Valve cartridges plug into a gripper's block, and this part keeps one in place. A fitter must be able to free it with a single key while the tool hangs on the robot.

The block's end face is the datum. The cartridge's barrel, 16.9 mm across, comes out of it; nothing further out is wider once the cable is unplugged. A plastic collar of 18.2 mm lies level with the face and can sink 0.1 mm. The block has an M4 thread, 8 mm deep, 13.5 mm from the cartridge's axis. Two loose-ended 2 mm pins lie radially in the barrel, centred 1.5 mm above the face, and must not work out. Moulded pockets in the barrel start at 3 mm and should stay visible.

Blow-off air pushes the cartridge out with up to 40 N. A second cartridge sits 25 mm away; both threads lean 45° off the line between the two. We need 1,000 a year.

One M4 screw does the holding, so the part is a ring with an ear: 22 mm round the barrel, 8 mm at the screw, 28.5 mm long in all. Two of them fit beside each other at 25 mm.

The bore is 17.1 mm. It slides over the barrel and overlaps the 18.2 mm collar by about 0.5 mm; its edges are broken by only 0.1 mm to keep that overlap. The 3 mm thickness covers both pins and ends where the pockets begin.

The weakest section runs through the screw hole, 13.5 mm from the cartridge's axis, where the two webs beside the hole are 4.9 mm wide in all. There 40 N × 13.5 mm gives roughly 80 MPa, with the rounded edge counted, still well below the 275 MPa yield of aluminium 6061-T6. I mill it from that and anodise it orange, so the fitter sees what to undo. The outer edge is rounded by 1 mm.

CAD program (CadQuery, mm):

```python
"""Retaining flange."""

import math
import cadquery as cq

M4_CLEAR = 4.5
FLANGE_D, FLANGE_EAR, FLANGE_REACH, FLANGE_T, FLANGE_ROUND, FLANGE_BREAK = 22, 8, 13.5, 3, 1, 0.1
BARREL_D = 16.9
FLANGE_BORE = BARREL_D + 0.2


def around(radius, angle):
    return radius * math.cos(math.radians(angle)), radius * math.sin(math.radians(angle))


def flange_outline():
    lean = math.degrees(math.acos((FLANGE_D - FLANGE_EAR) / 2 / FLANGE_REACH))
    (bx, by), (ex, ey) = around(FLANGE_D / 2, lean), around(FLANGE_EAR / 2, lean)
    return (
        cq.Workplane("XY")
        .moveTo(bx, by)
        .threePointArc((-FLANGE_D / 2, 0), (bx, -by))
        .lineTo(FLANGE_REACH + ex, -ey)
        .threePointArc((FLANGE_REACH + FLANGE_EAR / 2, 0), (FLANGE_REACH + ex, ey))
        .close()
    )


bore_r = FLANGE_BORE / 2
bore = (
    cq.Workplane("XZ")
    .polyline([
        (0, 0),
        (bore_r + FLANGE_BREAK, 0),
        (bore_r, FLANGE_BREAK),
        (bore_r, FLANGE_T - FLANGE_BREAK),
        (bore_r + FLANGE_BREAK, FLANGE_T),
        (0, FLANGE_T),
    ])
    .close()
    .revolve(360, (0, 0, 0), (0, 1, 0))
)

flange = (
    flange_outline()
    .extrude(FLANGE_T)
    .faces(">Z").edges().fillet(FLANGE_ROUND)
    .cut(bore)
    .faces(">Z").workplane(origin=(FLANGE_REACH, 0, 0))
    .hole(M4_CLEAR)
)

result = flange
```
